In each fork of a pallet truck a rocker swings the load rollers down as the fork rises. Two equal plates make a rocker. Design one.

Datum is its pivot, a 20 mm pin in a bush of 23 outside and 10 long. The rollers' 20 mm axle is 145 away. A push rod drives a 20 mm pin, 35 from the pivot and 102 degrees round from the axle. That pin must not turn in the plate. Across the fork there is 11.5 between the rod's eye and the fork's lug.

With the fork down the axle is level with the pivot, which is 38 above the floor. Keep 18 clear below, and at most 52 above the pivot.

Per plate, the axle pushes up with 3.2 kN and the rod pushes toward the axle's side with 13 kN, at every lift. 1200 a year.

The gap of 11.5 and the bush's length both point to 10 mm plate. I take S355, laser-cut, with the three holes reamed in one jig, since their spacing sets how level the fork lifts.

The outline is drawn taut round the three holes, which makes a deep triangle where bending is greatest. At 25 from the pivot it is 62 high: 3.2 kN x 120 mm on 6400 mm³ gives 60 MPa. Beside the bush's hole I estimate about twice that, a third of yield. The rod's pin bears with 13,000 / 200 = 65 MPa.

Round the pivot the radius is 18, which keeps 20 off the floor. The rod's thrust presses the plate's rear side against the pivot pin, so I set that boss 6 back, leaving 12.5 mm of steel behind the bush. The rod pin's boss has radius 16 and reaches 50 above the pivot with the fork down.

A set screw stops that pin from turning. Its hole enters from the side that the rod unloads, and the edge is built out by 12 there to give it thread. Partway through the lift that edge swings over the pivot and stands highest, at 35.5 + 16 = 51.5, which is 0.5 under the limit.

The part in CadQuery (millimetres):

```python
"""Rocker plate, drawn where it lies in the truck with the fork raised: y runs toward the fork's tip, z up from the floor, and the pivot is at y = 735.7, z = 158. x = 0 is the plate's middle."""

import math
import cadquery as cq


def polar(radius, degrees, centre=(0, 0)):
    return centre[0] + radius * math.cos(math.radians(degrees)), centre[1] + radius * math.sin(math.radians(degrees))


LEAD_IN = 0.6
ROLLER_D = 80
ROCKER_ARM = 145
ROCKER_LEVER = 35
ROCKER_LEAN = 12
ROCKER_Z = 158
ROCKER_BOSS_R = 18
ROLLER_AXIS = (820, ROLLER_D / 2)
ROCKER_DIP = math.degrees(math.asin((ROCKER_Z - ROLLER_AXIS[1]) / ROCKER_ARM))
ROCKER_PIVOT = polar(-ROCKER_ARM, -ROCKER_DIP, ROLLER_AXIS)
ROCKER_PIN = polar(ROCKER_LEVER, 90 + ROCKER_LEAN - ROCKER_DIP, ROCKER_PIVOT)
EYE_R = 16
PIN_D = 20
PIN_BUSH_D = 23
PIN_SCREW = 6
CHEEK_T = 10
ROCKER_BACK = 12
ROCKER_SCREW_ANGLE = 145


def lever(plane, bosses):
    """The taut outline round bosses (u, v, radius), listed anticlockwise."""
    pairs = list(zip(bosses, bosses[1:] + bosses[:1]))
    angles = [math.degrees(math.atan2(b[1] - a[1], b[0] - a[0]) - math.acos((a[2] - b[2]) / math.dist(a[:2], b[:2]))) for a, b in pairs]
    outline = plane.moveTo(*polar(bosses[0][2], angles[-1], bosses[0]))
    for (a, b), before, angle in zip(pairs, angles[-1:] + angles, angles):
        middle = before + (angle - before) % 360 / 2
        outline = outline.threePointArc(polar(a[2], middle, a), polar(a[2], angle, a)).lineTo(*polar(b[2], angle, b))
    return outline.close()


ROCKER_SCREW_WAY = (0, *polar(1, ROCKER_SCREW_ANGLE))


def make_rocker_plate():
    plate = (
        lever(
            cq.Workplane("YZ", origin=(-CHEEK_T / 2, 0, 0)),
            [
                (*polar(-6, -ROCKER_DIP, ROCKER_PIVOT), ROCKER_BOSS_R),
                (*ROLLER_AXIS, 19),
                (*ROCKER_PIN, EYE_R),
                (*polar(ROCKER_BACK, ROCKER_SCREW_ANGLE, ROCKER_PIN), EYE_R),
            ],
        )
        .pushPoints([ROCKER_PIVOT])
        .circle(PIN_BUSH_D / 2)
        .pushPoints([ROLLER_AXIS, ROCKER_PIN])
        .circle(PIN_D / 2)
        .extrude(CHEEK_T)
        .edges("%CIRCLE")
        .filter(lambda e: e.IsClosed())
        .chamfer(LEAD_IN)
    )
    # for the screw that keeps the pin from turning
    screw_hole = (
        cq.Workplane(cq.Plane(origin=(0, *ROCKER_PIN), xDir=(1, 0, 0), normal=ROCKER_SCREW_WAY))
        .circle(PIN_SCREW / 2)
        .extrude(2 * EYE_R)
    )
    return plate.cut(screw_hole)


result = make_rocker_plate()
```
